Each bank of output rectifiers in a server power supply runs hot on its circuit board. Two banks a module make 400,000 of this part a year. It joins the drains of one bank, helps the board's copper with the current, and sheds heat into the fan's air, which passes at about 5 l/s.

The board is 1.57 thick. It offers two plated slots in one line, their centres 8 mm apart, each 5.8 long and 1.5 wide with round ends. Above the board there is 32 mm to the insulated lid. Along the line of the slots 18 mm is free; across it, a transformer stands 1.2 mm from the slots' middle line. Below the board, nothing may stand out more than 1.5 mm. At the very most the bank carries 65 A rms, most of it in the board's own planes. The part is soldered together with the other leaded components.

Heat and current both want copper. With a transformer 1.2 mm from the slots' line, a flat upright plate is the simplest shape that fits, so it is blanked from 1.2 mm strip, tumbled and tinned for soldering. No bends are needed.

The plate is 16 wide and 27 high, which leaves 5 mm below the lid. Its open face gives 16 × 27 = 432 mm² to the air; the other, close to the transformer, adds less.

Two legs, 4 wide and 8 apart, drop into the slots. At 1.2 thick they have 0.15 of play on each side, and at 4 wide they clear the round ends. They are 2.77 long, so 1.2 shows below the board for the solder. Current that enters by one leg leaves by the other, so each carries all of it on 4.8 mm² of section: even if all 65 A came this way, it would be 13.5 A/mm² over a very short length, which makes only about 0.05 W of heat in each leg.

Corners are rounded to 0.6, which suits the die and leaves no sharp points near the insulation.

CAD program (FreeCAD, mm):

```python
"""Bus bar. Joins the drains of one bank of synchronous rectifiers, and is their cooling fin.

Drawn lying flat: Y points up from the board's top face, and the slots' middle line is at Z = 0.6.
"""

import FreeCAD as App
import Part
from FreeCAD import Vector

BOARD_T = 1.57
LEAD_OUT = 1.2
BUS_BAR = (16, 27, 1.2)
BUS_LEGS = [-4, 4]
BUS_LEG_W = 4
BUS_R = 0.6

leg_l = BOARD_T + LEAD_OUT
legs = [
    Part.makeBox(BUS_LEG_W, leg_l, BUS_BAR[2], Vector(x - BUS_LEG_W / 2, -leg_l, 0))
    for x in BUS_LEGS
]

bar = Part.makeBox(*BUS_BAR, Vector(-BUS_BAR[0] / 2, 0, 0))
bar = bar.fuse(legs).removeSplitter()

upright = [e for e in bar.Edges if e.BoundBox.ZLength > BUS_BAR[2] / 2]
bar = bar.makeFillet(BUS_R, upright)

result = bar
Part.show(result)
```
